When an air cylinder's piston reaches the end of its stroke, this part takes the final knock: 1.8 J, from a 210 kg load arriving at 130 mm/s. It then holds up to 8.1 kN of air push and load weight. It lies on the piston's flat face and lands on a flat ring in the end cap, 40.6 to 61 mm in diameter but hollowed beyond 48 mm on one side, which is 7 mm from the piston at the nominal stop. Other metal faces are then 2 mm apart and shouldn't meet.

A sleeve stands in the middle of the piston. It is 30.4 mm across at its foot and 33.6 mm from 2.5 mm up, and something must press that step away from the piston. Air must still reach the piston's face when the piston starts back. We use 40,000 a year at -20 to +80 °C.

Absorbing 1.8 J over 2 mm takes an average of 1.8 / 0.002 = 900 N, on top of the steady push of up to 8.1 kN. That suits a tough rubber-like ring, so I mould it in TPU, 7 mm thick and 56 mm across. A tapered groove 2.5 mm deep in its back leaves the material somewhere to go when squeezed.

The ring needs no glue. An inner lip 2.8 mm high reaches under the sleeve's step at 2.5 mm, so the 0.3 mm squeeze holds buffer and sleeve in place together.

Six gaps, 6 mm wide and 2 mm deep, divide the landing face into pads. Air passes between them and spreads over the piston when it starts back. The part is parted and gated at its flat back, and the gaps flare outward so that they release from the mould. How far it really gives under knock and push together, hot and cold, and whether the metal faces stay apart, has to be tested.

The part in CadQuery (millimetres):

```python
"""Buffer. Lies on the piston's face, its inner lip under the sleeve's step; gaps between the pads let air spread over the piston."""

import cadquery as cq

HUB_L = 2.5
PLAY = 0.1  # all round, between sleeve and buffer
SLEEVE_D = 33.6
SLEEVE_FOOT_D = 30.4
BUFFER_D, BUFFER_L, BUFFER_LIP_L, BUFFER_GROOVE = 56, 7, HUB_L + 0.3, 2.5
BUFFER_GAPS, BUFFER_GAP_W, BUFFER_GAP_DEPTH = 6, 6, 2


r, bore_r, lip_r = BUFFER_D / 2, SLEEVE_D / 2 + PLAY, SLEEVE_FOOT_D / 2 + PLAY
middle = (r + bore_r) / 2
buffer = (
    cq.Workplane("XZ")
    .polyline([(lip_r, 0), (middle - BUFFER_GROOVE, 0), (middle - 1, BUFFER_GROOVE), (middle + 1, BUFFER_GROOVE), (middle + BUFFER_GROOVE, 0),
               (r, 0), (r - 0.2, BUFFER_L), (bore_r + 0.2, BUFFER_L), (bore_r, BUFFER_LIP_L), (lip_r, BUFFER_LIP_L)])
    .close()
    .revolve(360, (0, 0, 0), (0, 1, 0))
)
gaps = (
    cq.Workplane("XY", origin=(0, 0, BUFFER_L - BUFFER_GAP_DEPTH))
    .polarArray(middle, 0, 360, BUFFER_GAPS)
    .rect(r - bore_r + 4, BUFFER_GAP_W)
    .extrude(BUFFER_GAP_DEPTH + 1, taper=-10)
)

result = buffer.cut(gaps)
```
